Design the upper housing of a 58.8 N m servo. It holds the upper ends of four gear shafts and carries the whole unit on its bracket. Origin: joint face, body centre, z up.

Seats (x, y):
- output (0, 25): bearing 32 x 9 from z 15, 2.1 kN; above it a 21 x 3 shaft seal
- third (4.07, -0.68): needle cup 14 x 10 from z 14.3, 1.9 kN
- second (6.96, -22.89): needle cup 10 x 6 from z 14.3
- first (-8.46, -18.65): bearing 13 x 5 from z 14.3

A Ø37.2 wheel turns on the third axis up to z 13.6, a Ø41.2 one on the output axis and a Ø27.6 one on the second up to z 5.6, and a Ø24.5 one on the first up to z 0.6. The case below is 51 x 100 outside and 47 x 96 inside, with M3 screws at (±22.3, ±46.7), outside the room's 12.5 mm corner radii. A 1 mm sealing ring round the room and the lead's grommet in the +y wall both press on the joint face, which must be flat there. A deck closes the gear room from below: M3 at (±17.5, ±41.8), 3 mm dowels at (-20, 5) and (20, -35). The bracket needs 7.5 mm holes, 39.5 x 116. Over the output a hub turns: Ø21 from z 29.6, Ø40 from z 33.6. Hosed down; 500 a year.

Four shafts must stay parallel under loads of up to 2.1 kN, so I mill the part from 6061-T6 billet and cut the gear room with every seat in one set-up. The outside follows in a second, then black anodising with the seats, dowel holes and threads masked, since the coat would narrow them.

The bearing seats hang in a ceiling at z 14.3, joined by 10 mm spars toward the third shaft. Round them the roof is pocketed to 2 mm to save mass. The top lies at z 25.6, which leaves 1.3 mm over the deepest needle cup.

The 5 mm flange runs on 14 mm past each end as an ear for the bracket holes, and a 3 mm rib ties each ear to the end wall. The corners are notched, so the case screws sit on the flange and can be short.

A Ø26 boss rises to z 32.6, 1 mm under the hub's flange. Its Ø22 mouth takes the hub's Ø21 end, which shields the seal. The seal goes in from below, against a 1 mm lid.

CAD program (CadQuery, mm):

```python
"""Cover."""

import cadquery as cq
from math import acos, atan2, cos, degrees, dist, radians, sin

length, width, corner_r = 100, 51, 3
wall = 2
room_l, room_w = length - 2 * wall, width - 2 * wall
lead_in = 0.3
m3_clear = 3.4
m3_core = 2.5
dowel_core = 2.8
corner_screw_x = 22.3
corner_screw_y = 46.7
cover_h, flange_t, ear_l, top_chamfer = 25.6, 5, 14, 0.4
ear_hole_d, ear_hole_span = 7.5, (39.5, 116)
rib_w, rib_h, rib_l, rib_root_r = 3, 10.7, 12.3, 2.6
notch_r, notch_edge_r = 3.1, 2
boss_d, boss_top, boss_chamfer = 26, 32.6, 0.5
field_h, disc_d, spine_w, ramp_l = 0.8, 40, 18, 5
bar_count, bar_span, bar_l, bar_pitch, bar_y = 3, 44, 10, 20, -40
field_inner_r, field_outer_r, field_chamfer = 1.6, 1, 0.3
wall_root_r, spot_face_d = 0.5, 5.8
ceiling, roof, cavity_r, land_r = 14.3, 23.6, 4.2, 3
dowel_boss_h, dowel_land_y = 8, (-36, -27.5)
seat_wall, spar_w, roof_pocket_r, roof_pocket_end = 2, 10, 2.7, 36
boss_mouth_d, boss_mouth_z = 22, 28.6  # takes the hub's spigot
deck_screw_span = (35, 83.6)
deck_thread, deck_drill = 8, 10.5
dowel_ream = 4.5
dowel_drill = 5.2
dowel_tight_d = 2.98
dowel_at = [(-20, 5), (20, -35)]


class Gear:
    def __init__(self, module, teeth):
        self.module, self.teeth = module, teeth


class Bearing:
    def __init__(self, bore, outside, width):
        self.bore, self.outside, self.width = bore, outside, width


motor_pinion, first_wheel = Gear(0.4, 12), Gear(0.4, 60)
first_pinion, second_wheel = Gear(0.5, 10), Gear(0.5, 54)
second_pinion, third_wheel = Gear(0.7, 12), Gear(0.7, 52)
third_pinion, output_gear = Gear(1, 12), Gear(1, 40)
press = 0.02
bearing_6002 = Bearing(15, 32, 9)
bearing_624 = Bearing(4, 13, 5)
needle_1010, needle_0606 = Bearing(10, 14, 10), Bearing(6, 10, 6)
upper_bearing_z = 15
ring_relief, end_float, bond_play = 0.5, 0.2, 0.02
seal = Bearing(15, 21, 3)
seal_lid_t = 1
seal_lid_hole = 16


def polar(r, angle, centre=(0, 0)):
    return centre[0] + r * cos(radians(angle)), centre[1] + r * sin(radians(angle))


def heading(a, b):
    return degrees(atan2(b[1] - a[1], b[0] - a[0]))


def corners(span_x, span_y):
    return [(sx * span_x / 2, sy * span_y / 2) for sx, sy in ((-1, -1), (1, -1), (1, 1), (-1, 1))]


def centre_distance(pinion, wheel):
    return pinion.module * (pinion.teeth + wheel.teeth) / 2


output_at = (0, 25)
motor_at = (0, -30.3)
third_at = polar(centre_distance(third_pinion, output_gear), -81, output_at)
first_at = polar(centre_distance(motor_pinion, first_wheel), 126, motor_at)
_a, _b, _c = centre_distance(first_pinion, second_wheel), dist(first_at, third_at), centre_distance(second_pinion, third_wheel)
second_at = polar(_a, heading(first_at, third_at) - degrees(acos((_a**2 + _b**2 - _c**2) / (2 * _a * _b))), first_at)
corner_screws = corners(2 * corner_screw_x, 2 * corner_screw_y)
ear_holes = corners(*ear_hole_span)
deck_screws = corners(*deck_screw_span)
upper_bearing_top = upper_bearing_z + bearing_6002.width
seal_top = boss_mouth_z - seal_lid_t


def needle_step(bearing):
    return bearing.outside - press, bearing.width, lead_in


def ball_steps(bearing, play=0):
    return [(bearing.outside + play, bearing.width, lead_in), (bearing.outside - 1.5, bearing.width + ring_relief, 0)]


# Each seat: its centre and its steps (diameter, depth, lead-in)
cover_seats = {
    "output": (output_at, [(bearing_6002.outside, upper_bearing_top + end_float - ceiling, lead_in),
                           (bearing_6002.outside - 3.5, upper_bearing_top + ring_relief - ceiling, 0),
                           (seal.outside, seal_top - ceiling, lead_in),
                           (seal_lid_hole, boss_mouth_z - ceiling, 0)]),
    "third": (third_at, [needle_step(needle_1010)]),
    "second": (second_at, [needle_step(needle_0606)]),
    "first": (first_at, ball_steps(bearing_624, bond_play)),
}


def rounded(points):
    """A face from its corners (x, y, radius), counter-clockwise."""
    s = cq.Sketch().polygon([p[:2] for p in [*points, points[0]]])
    for x, y, r in points:
        if r:
            s = s.reset().vertices(cq.selectors.NearestToPointSelector((x, y, 0))).fillet(r)
    return s.reset()


def both_sides(right):
    """The right-hand corners, going toward +y, followed by their mirror images."""
    return [*right, *((-x, y, r) for x, y, r in reversed(right))]


def turned(points):
    """A half section from (diameter, z) points, revolved about Z."""
    return cq.Workplane("XZ").polyline([(d / 2, z) for d, z in points]).close().revolve(360, (0, 0, 0), (0, 1, 0))


def seat(steps, way):
    """A stepped seat with a lead-in at each mouth, going from z = 0 along way."""
    points, z = [(0, 0)], 0
    for d, depth, lead in steps:
        points += [(d + 2 * lead, z), (d, z + lead), (d, depth)] if lead else [(d, z), (d, depth)]
        z = depth
    return turned([(d, way * z) for d, z in [*points, (0, z)]])


def blind_hole(d, full, core, depth):
    """A tapped or reamed hole: its full diameter, then the core drill and its point."""
    return turned([(0, 0), (d + 2 * lead_in, 0), (d, lead_in), (d, full), (core, full), (core, depth),
                   (0, depth + 0.18 * core)])


def tower_outline(*rib):
    """The gearbox above the flange, notched at each corner for a screw."""
    x, y = corner_screw_x - notch_r, corner_screw_y - notch_r
    far = [(width / 2, y, notch_edge_r), (x, y, notch_r), (x, length / 2, notch_edge_r), *rib]
    return rounded(both_sides([(x, -y, r) for x, y, r in reversed(far)] + far))


def ribbed_outline():
    """The gearbox with both ribs and the rounds at their roots."""
    return tower_outline((rib_w / 2, length / 2, rib_root_r), (rib_w / 2, length / 2 + rib_l, 0))


def raised_field():
    """The raised field on top: a disc round the boss, a spine and three cross bars."""
    spine_end = bar_y - ramp_l
    last_edge = bar_y + (bar_count - 1) * bar_pitch + bar_l
    return (
        cq.Workplane("XY", origin=(0, 0, cover_h))
        .moveTo(*output_at).circle(disc_d / 2).extrude(field_h)
        .moveTo(0, (spine_end + output_at[1]) / 2).rect(spine_w, output_at[1] - spine_end).extrude(field_h)
        .pushPoints([(0, bar_y + k * bar_pitch + bar_l / 2) for k in range(bar_count)])
        .rect(bar_span, bar_l).extrude(field_h)
        .edges("|Z")
        .filter(lambda e: abs(e.Center().x) < bar_span / 2 - 0.1 and bar_y - 0.1 < e.Center().y < last_edge + 0.1)
        .fillet(field_inner_r)
        .edges("|Z").filter(lambda e: abs(e.Center().x) > bar_span / 2 - 0.1).fillet(field_outer_r)
        .faces(">Z").edges().chamfer(field_chamfer)
    )


def cavity_outline():
    """The gear room's corners round the lands of deck screws and dowels, from the right-hand dowel on."""
    x, y = room_w / 2, room_l / 2
    land_x, land_y = (span / 2 - land_r for span in deck_screw_span)
    far = both_sides([(x, land_y, cavity_r), (land_x, land_y, land_r), (land_x, y, cavity_r)])
    boss_y = dowel_at[0][1]
    boss = [(-x, boss_y + dowel_boss_h, cavity_r), (dowel_boss_h - x, boss_y, land_r), (-x, boss_y - dowel_boss_h, cavity_r)]
    near = [(-x, -land_y, cavity_r), (-land_x, -land_y, land_r), (-land_x, -y, cavity_r), (land_x, -y, cavity_r),
            (land_x, dowel_land_y[0], land_r), (x, dowel_land_y[1], cavity_r)]
    return rounded(far + boss + near)


def roof_pocket():
    """Lightens the roof round the spar that carries the bearing seats."""
    spar = cq.Workplane("XY").polyline([first_at, second_at, third_at]).close().extrude(roof)
    for centre, steps in cover_seats.values():
        arm = (
            cq.Workplane("XY")
            .transformed(rotate=(0, 0, heading(centre, third_at)), offset=(*centre, 0))
            .circle(steps[0][0] / 2 + seat_wall).extrude(roof)
        )
        if centre != third_at:
            arm_l = dist(centre, third_at)
            arm = arm.moveTo(arm_l / 2, 0).rect(arm_l, spar_w).extrude(roof)
        spar = spar.union(arm)
    end = cq.Workplane("XY").box(width, length, roof, centered=(True, False, False)).translate((0, roof_pocket_end, 0))
    return (
        cq.Workplane("XY").placeSketch(cavity_outline()).extrude(roof)
        .cut(spar)
        .cut(end)
        .faces("<Z").wires().toPending()
        .offset2D(-roof_pocket_r)
        .offset2D(roof_pocket_r)
        .extrude(roof, combine=False)
    )


# Gearbox with its ribs, blended into the flange and ears
root_edges = cq.selectors.BoxSelector(
    (-width / 2 - 1, -length / 2 - ear_l, flange_t - 0.1), (width / 2 + 1, length / 2 + ear_l, flange_t + 0.1)
)
body = (
    cq.Workplane("XY").placeSketch(tower_outline()).extrude(cover_h)
    .faces(">Z").edges().chamfer(top_chamfer)
    .union(cq.Workplane("XY").placeSketch(ribbed_outline()).extrude(flange_t + rib_h))
    .union(cq.Workplane("XY").box(2 * width, 2 * length, flange_t, centered=(True, True, False)))
    .edges(root_edges).fillet(wall_root_r)
)
rib_slope = (
    cq.Workplane("YZ")
    .polyline([(length / 2, flange_t + rib_h), (length / 2 + rib_l, flange_t), (length / 2 + ear_l, flange_t),
               (length / 2 + ear_l, flange_t + rib_h)])
    .close()
    .extrude(rib_w / 2 + rib_root_r, both=True)
)
envelope = (
    cq.Workplane("XY").box(width, length + 2 * ear_l, cover_h, centered=(True, True, False))
    .edges("|Z").fillet(corner_r)
)
body = body.cut(rib_slope).cut(rib_slope.mirror("XZ")).intersect(envelope)

# Raised field, which ends in a ramp, and the shaft's boss
ramp = (
    cq.Workplane("YZ")
    .polyline([(bar_y, cover_h + field_h), (bar_y - ramp_l, cover_h + field_h), (bar_y - ramp_l, cover_h)])
    .close()
    .extrude(spine_w / 2 + field_inner_r, both=True)
)
boss = (
    cq.Workplane("XY", origin=(0, 0, cover_h))
    .moveTo(*output_at).circle(boss_d / 2).extrude(boss_top - cover_h)
    .faces(">Z").edges().chamfer(boss_chamfer)
)
body = body.union(raised_field()).cut(ramp).union(boss)

# Holes for mounting, and for the corner screws with their spot faces
ear_hole = seat([(ear_hole_d, flange_t, lead_in)], -1)
for x, y in ear_holes:
    body = body.cut(ear_hole.translate((x, y, flange_t)))
body = body.cut(cq.Workplane("XY").pushPoints(corner_screws).circle(m3_clear / 2).extrude(flange_t))
body = body.cut(
    cq.Workplane("XY", origin=(0, 0, flange_t)).pushPoints(corner_screws).circle(spot_face_d / 2).extrude(wall_root_r)
)

# Inside
body = body.cut(cq.Workplane("XY").placeSketch(cavity_outline()).extrude(ceiling))
body = body.cut(roof_pocket())
for centre, steps in cover_seats.values():
    body = body.cut(seat(steps, 1).translate((*centre, ceiling)))
body = body.cut(
    cq.Workplane("XY", origin=(0, 0, boss_mouth_z))
    .moveTo(*output_at).circle(boss_mouth_d / 2).extrude(boss_top - boss_mouth_z)
)
for x, y in deck_screws:
    body = body.cut(blind_hole(3, deck_thread, m3_core, deck_drill).translate((x, y, 0)))
for x, y in dowel_at:
    body = body.cut(blind_hole(dowel_tight_d, dowel_ream, dowel_core, dowel_drill).translate((x, y, 0)))

result = body
```
